Two coils of different phases share every slot of a 400 V motor stator, 1.3 mm apart, and they need a barrier between them that is pushed in endwise after winding. Radially there are 6.7 mm between the slot's wedge and the lining at its bottom; lengthwise the stack measures 60 mm, the winding heads end 8.5 mm beyond it at both ends, and a connection ring sits 10 mm beyond it at one end. Nine go into each motor, so 54,000 are used in a year, and resin fixes them afterwards. The coils are of 0.475 mm wire, class F, and their thermistors trip at 150 °C.

The barrier has to cover the coils wherever they face each other, and that includes the heads. A length of 79 mm reaches 9.5 mm past the stack at each end: 1 mm beyond the heads and 0.5 mm short of the connection ring.

The width is 6.5 mm, which leaves 0.2 mm of play between wedge and lining. A steel-rule die holds about ±0.15 mm, so with only 0.05 mm of play a strip could come out 0.1 mm wider than the gap and jam. At 6.5 mm the play is 0.05 to 0.35 mm, and the 0.475 mm wire still can't slip past an edge.

I choose a class F laminate of PET film between aramid papers, 0.5 mm thick in all. It has to be pushed 79 mm through a narrow gap, and a thinner one would buckle sooner. In the 1.3 mm between the coils it still leaves 0.8 mm for wires that stand proud and for resin. A flat strip needs only a steel-rule die. The corners are rounded to 1 mm, so that they don't catch the enamel on the way in.

Plain PET would fall short in one thing: it is good for about 130 °C in long service, and the winding can run up to 20 °C hotter before its thermistors trip. Class F stands for 155 °C, which is 5 °C above the trip.

The model, in CadQuery, takes the 0.2 mm of play off the gap and names the laminate in a comment.

```python
"""Phase separator. Stands between the two coils of a slot, from the wedge to the slot's bottom and on past both winding heads."""

import cadquery as cq

LAMINATIONS = 120
LAMINATION_T = 0.5
SLOT_LIP = 20.6
SLOT_BOTTOM = 28.3
LINER_T = 0.25
WEDGE_T = 0.5
# class F laminate, PET film between aramid papers; the play allows for a steel-rule die's 0.15 either way
SEPARATOR_T, SEPARATOR_PLAY = 0.5, 0.2
INSULATOR_H = 10
STACK_L = LAMINATIONS * LAMINATION_T
SEPARATOR_L = STACK_L + 2 * INSULATOR_H - 1
SEPARATOR_W = SLOT_BOTTOM - SLOT_LIP - 2 * LINER_T - WEDGE_T - SEPARATOR_PLAY
length = SEPARATOR_L
width = SEPARATOR_W
thickness = SEPARATOR_T

strip = (
    cq.Workplane("XY")
    .rect(length, width)
    .extrude(thickness)
    .edges("|Z")
    .fillet(1)
)

result = strip
```
